This shaft carries a motor's torque along the inside of a robot's aluminium arm, from a belt pulley to a reducer. Positions run from the start of the pulley's spline.

- Pulley hub: involute spline for a 40 mm shaft, module 0.8, 48 teeth, 25°, from 0 to 30 mm. It is 0.03 mm tight across the teeth, and is pressed on, which holds the shaft endwise.
- Reducer input: the same spline, but with 0.04 mm of play so that it slides, from 717 to 761 mm, with a floor round the inner shaft at 761 mm.
- Both hubs run in their own bearings. No thrust may reach them.
- Another shaft, up to 30 mm across, turns inside at its own speed. Its pulley's hub, 48 mm across, turns with it and ends 2 mm before the start of the spline.
- Torque: 20 N m at peak. Speed: 3,000 rpm.
- Temperature: up to 40 K from that at assembly.

The shop needs 2,000 a year.

Since the hubs have their own bearings, the shaft only transmits torque, and a plain tube will do. The splines ask for 40 mm outside. A 3.5 mm wall leaves a 33 mm bore, 1.5 mm clear of the inner shaft.

It is sawn from ground C45 tube, 759.5 mm long, and the splines are hobbed straight into the outside. They are 32 and 46 mm long, 2 mm more than their hubs. Behind each the hob needs a run-out, so there is a neck of 36.2 mm diameter with 2 mm radii. The radii take the extra 2 mm again, and leave the teeth 30 and 44 mm long at their tips. Only 1.6 mm of wall is left there, but 20 N m gives just 7 MPa.

The pressed pulley hub holds the tube endwise, and the reducer's spline lets it slide. The tube stops 1.5 mm short of the reducer's floor. Aluminium shrinks more than steel, by about 0.35 mm over this length at 40 K, so cold cannot push the tube against the floor. Held at its ends, it would whirl at about 12,000 rpm, four times its speed.

CAD program (CadQuery, mm):

```python
"""A4 tube."""

import math
import cadquery as cq

ARM = 1100
A4_REDUCER_LENGTH = 125
A4_FACE = -334
OUTER_TUBE = (40, 3.5)
SPLINE_MODULE, SPLINE_ANGLE, SPLINE_TEETH, SPLINE_PLAY = 0.8, 25, 48, 0.04
RUN_OUT, NECK_R = 9, 2  # a neck behind each spline, for the hob; in a long shaft it ends in radii
A4_PLANE = -153
SPLINED, A4_HUB, A4_NOSE = 30, 97, 10  # the rear pulley's splines and length; how far the A4 reducer's input stands out of its back
A4_FLOOR = ARM - 425  # of the blind splines in the reducer's input
END_ROOM = 1.5  # the shaft ends short of its floor
A4_TUBE_X = (A4_PLANE + A4_HUB - SPLINED, A4_FLOOR - END_ROOM)
A4_SPLINE = (-A4_REDUCER_LENGTH - A4_NOSE, A4_FLOOR - ARM - A4_FACE)  # in the reducer's input
SHAFT_END = 0.4


def polar(r, degrees):
    return r * math.cos(math.radians(degrees)), r * math.sin(math.radians(degrees))


def cup(outside, inside, length, edge):
    """The profile of a plain sleeve with its lead-in chamfers."""
    return [(inside / 2, 0), (outside / 2 - edge, 0), (outside / 2, edge), (outside / 2, length - edge), (outside / 2 - edge, length), (inside / 2, length)]


def involute_gap(module, teeth, backlash, root=1.25, over=0.0, angle=20):
    """One flank of a tooth gap, from root to tip: (radius, half angle)."""
    pitch, pressure = module * teeth / 2, math.radians(angle)
    base, involute = pitch * math.cos(pressure), lambda a: math.tan(a) - a
    half = lambda r: (math.pi * module / 2 + backlash) / (2 * pitch) - involute(pressure) + involute(math.acos(min(base / r, 1)))
    low, high = pitch - root * module, pitch + module + over
    return [(r, half(r)) for r in (low + (high - low) * k / 4 for k in range(5))]


def toothed_outline(sketch, teeth, flank):
    for k in range(teeth):
        middle = (180 + 360 * k) / teeth
        down, up = ([polar(r, middle + s * math.degrees(a)) for r, a in flank] for s in (-1, 1))
        sketch = sketch.lineTo(*down[-1]) if k else sketch.moveTo(*down[-1])
        sketch = sketch.spline(down[-2::-1], includeCurrent=True).lineTo(*up[0]).spline(up[1:], includeCurrent=True)
    return sketch.close()


def splines(d, low, high):
    flank = involute_gap(SPLINE_MODULE, SPLINE_TEETH, SPLINE_PLAY, over=0.15, angle=SPLINE_ANGLE)
    around = cq.Workplane("XY", origin=(0, 0, low)).circle(d)
    return toothed_outline(around, SPLINE_TEETH, flank).extrude(high - low)


def run_outs(spans):
    """The necks behind a shaft's splines: diameter, from, to."""
    return [(SPLINE_MODULE * (SPLINE_TEETH - 2.75), *((low - RUN_OUT, low) if low else (high, high + RUN_OUT))) for low, high in spans]


def length_of(ends):
    return ends[1] - ends[0]


def splined_ends(ends, first, last):
    """A length, and the splines for two hubs, each 2 longer than its hub."""
    length = length_of(ends)
    return length, [(0, first + 2), (length - last - 2, length)]


d, wall = OUTER_TUBE
length, spans = splined_ends(A4_TUBE_X, SPLINED, length_of(A4_SPLINE))

part = cq.Workplane("XZ").polyline(cup(d, d - 2 * wall, length, SHAFT_END)).close().revolve(360, (0, 0, 0), (0, 1, 0))
for low, high in spans:
    part = part.cut(splines(d, low, high))
for neck, low, high in run_outs(spans):
    section = cq.Sketch().rect(d, RUN_OUT + 2 * NECK_R).vertices().fillet(NECK_R)
    place = cq.Location(cq.Vector(neck / 2 + d / 2, (low + high) / 2, 0))
    part = part.cut(cq.Workplane("XZ").placeSketch(section.moved(place)).revolve(360, (0, 0, 0), (0, 1, 0)))

result = part
```
